- A flow switch in a water chiller has to stand upright in front of the rear panel, with one hose entering from below and one leaving at the top. This part holds it there.
- Datum: the rear panel's inner face, midway between two M4 studs that stand 18 mm apart, one above the other, and point forward.
- The switch's flat left flank lies 12 mm to the right of the studs. It is 34 mm high, centred on the datum's height, and runs from 52.8 to 84.8 mm forward.
- Two M4 threads in that flank, at mid height, 57.8 and 79.8 mm forward.
- Load: the switch's 45 g and the tug of two rubber hoses.
- Indoors, with cold hoses near that may sweat.
- 2,000 a year.

The switch needs one flat face to bolt to and the panel another at right angles, so an L of sheet with one bend does it. Galvanised steel DX51D, 1.2 mm, is laser cut; the zinc stands the damp beside cold hoses.

- **Leg:** 34 mm wide, the full height of the switch's flank, and 86.8 mm long. It ends 7 mm beyond the front screw.
- **Foot:** 20 mm long and turned left, away from the switch. The studs then sit 10.8 mm from the leg's near face, which leaves room for a socket on their nuts. The foot ends 8 mm past the studs.
- **Holes:** all four are 5 mm for M4. The 0.5 mm of play on each side lets the switch line up with its hoses before the screws are tightened.

CAD program (build123d, mm):

```python
"""Flow bracket, placed as in the chiller: x to the right, y to the rear, z up. The brief's datum is at (-122, 298.8, 82)."""

from build123d import *

DEPTH = 300
T, BEND_R = 1.2, 1.2  # sheet and inside radius
SETBACK = 1.5 * T + BEND_R  # from the bend's outside corner to the flat block of the leg
M4_WIDE = 5
TANK_X = -164
PORT_X = (-67, -97, TANK_X)
FLOW_Y = 230
FLOW_Z = 82
FLOW_BODY = 34
FLOW_BACK = 13
FLOW_FOOT = 20
RIGHT = (1, 0, 0)
LEFT = (-1, 0, 0)
BACK = (0, 1, 0)
FRONT = (0, -1, 0)
CUT = Mode.SUBTRACT


def seat(way, x, y, z):
    """A place whose z axis points the given way."""
    return Plane((x, y, z), x_dir=BACK if way[0] else RIGHT, z_dir=way).location


def grid(place, dx, dy, nx=2, ny=2):
    return [place * Pos((i - (nx - 1) / 2) * dx, (j - (ny - 1) / 2) * dy) for i in range(nx) for j in range(ny)]


def lifted(places, z):
    return [place * Pos(0, 0, z) for place in places]


FLOW_AT = Pos(PORT_X[1], FLOW_Y, FLOW_Z)
FLOW_MOUNTS = grid(seat(LEFT, -FLOW_BACK, 0, 0), 22, 0, ny=1)
FLOW_SCREWS = [FLOW_AT * p for p in lifted(FLOW_MOUNTS, T)]
FLOW_STUDS = grid(seat(FRONT, PORT_X[1] - FLOW_BACK - 12, DEPTH, FLOW_Z), 0, 18, nx=1)


def block(xs, ys, zs, mode=Mode.ADD):
    with Locations((min(xs), min(ys), min(zs))):
        Box(*(max(v) - min(v) for v in (xs, ys, zs)), align=Align.MIN, mode=mode)


def rod(d, z0, z1, at=(Pos(),), mode=Mode.ADD):
    with Locations(*lifted(at, (z0 + z1) / 2)):
        Cylinder(d / 2, z1 - z0, mode=mode)


def flange(start, end, back, rise, height, t=T):
    """A right-angle bend and its leg. start to end is the outside corner; the parent sheet lies toward back."""
    start, end, back, rise = (Vector(v) for v in (start, end, back, rise))
    with BuildSketch(Plane(start, x_dir=back, z_dir=back.cross(rise))) as section:
        root = 1.5 * t + BEND_R
        Polygon((0, 0), (root, 0), (root, t), (t, t), (t, height), (0, height), align=None)
        fillet(section.vertices().sort_by_distance((t, t))[0], BEND_R)
        fillet(section.vertices().sort_by_distance((0, 0))[0], BEND_R + t)
    extrude(section.sketch, (end - start).length, dir=(end - start).normalized())


def pierce(places, d):
    rod(d, -4, 4, places, CUT)


x, y, (z0, z1) = PORT_X[1] - FLOW_BACK, DEPTH - T, (FLOW_Z - FLOW_BODY / 2, FLOW_Z + FLOW_BODY / 2)
with BuildPart() as bracket:
    block((x - T, x), (FLOW_Y - 18, y - SETBACK), (z0, z1))
    flange((x, y, z0), (x, y, z1), FRONT, LEFT, FLOW_FOOT)
    pierce(FLOW_SCREWS + FLOW_STUDS, M4_WIDE)

result = bracket.part
```
